Design the visible cover that hides a wall lamp's outlet box and mounting plate, and closes against the wall. The mounting plate is 120 mm across. Inside the cover's face lies a round backing plate, 103 mm across, whose front stands 19.5 mm off the wall and which takes the arm's moment. The arm's M13 threaded nipple passes the centre, and two 8-32 studs (4.17 mm) come through at 44.45 mm either side of it. The arm's collar, 16 mm across, clamps the face against the backing plate. The lamp runs on 120 V, so the cover must be earthed: an M4 x 10 weld stud inside its face, 26 mm from the centre along the line of the 8-32 studs and 22 mm to the side of it, passes a 6 mm hole in the backing plate and takes the earth lead's ring terminal under a nut. The rim rests on the wall and steadies the lamp against a 10 N sideways push at the arm's end. At most 140 mm may show on the wall; 5,000 a year, for dry rooms.

With the backing plate taking the moment, the cover only has to look clean, be squeezed flat at the centre, bear on its rim and carry its earth stud. Steel DC01 of 1 mm does that, and draws well.

The cup is 127 mm across outside, which leaves 2.5 mm around the mounting plate, and 20.5 mm deep, so its face lies on the backing plate as the rim meets the wall. The outer corner has a 12 mm radius. That leaves a flat of exactly 103 mm for the backing plate and is gentle on the sheet. The blank is about 160 mm across, a draw ratio near 1.3, so one draw is enough.

The centre hole is 13.3 mm and the stud holes are 4.8 mm, which gives the studs 0.3 mm all round. All three are pierced after drawing, so that the draw cannot pull them out of place. The earth stud, a bought piece that the model leaves out, is then welded on at x = 26, y = 22. A matt black powder coat finishes the cover; the stud's thread is masked, since paint there would cut the cover off from earth.

The model, in CadQuery:

```python
"""Canopy."""

import cadquery as cq

CANOPY_D, CANOPY_DEPTH, CANOPY_R = 127, 20.5, 12
CANOPY_T = 1
NIPPLE_HOLE = 13.3
STUD_HOLE = 4.8
BOX_PITCH = 88.9  # screws of a 4 in NEMA OS 1 outlet box
STUDS = [(side * BOX_PITCH / 2, 0) for side in (1, -1)]


def canopy_form(inset=0):
    return (
        cq.Workplane("XY")
        .circle(CANOPY_D / 2 - inset)
        .extrude(CANOPY_DEPTH - inset)
        .faces(">Z")
        .edges()
        .fillet(CANOPY_R - inset)
    )


result = (
    canopy_form()
    .cut(canopy_form(CANOPY_T))
    .faces(">Z")
    .workplane(origin=(0, 0, 0))
    .hole(NIPPLE_HOLE)
    .pushPoints(STUDS)
    .hole(STUD_HOLE)
)
```
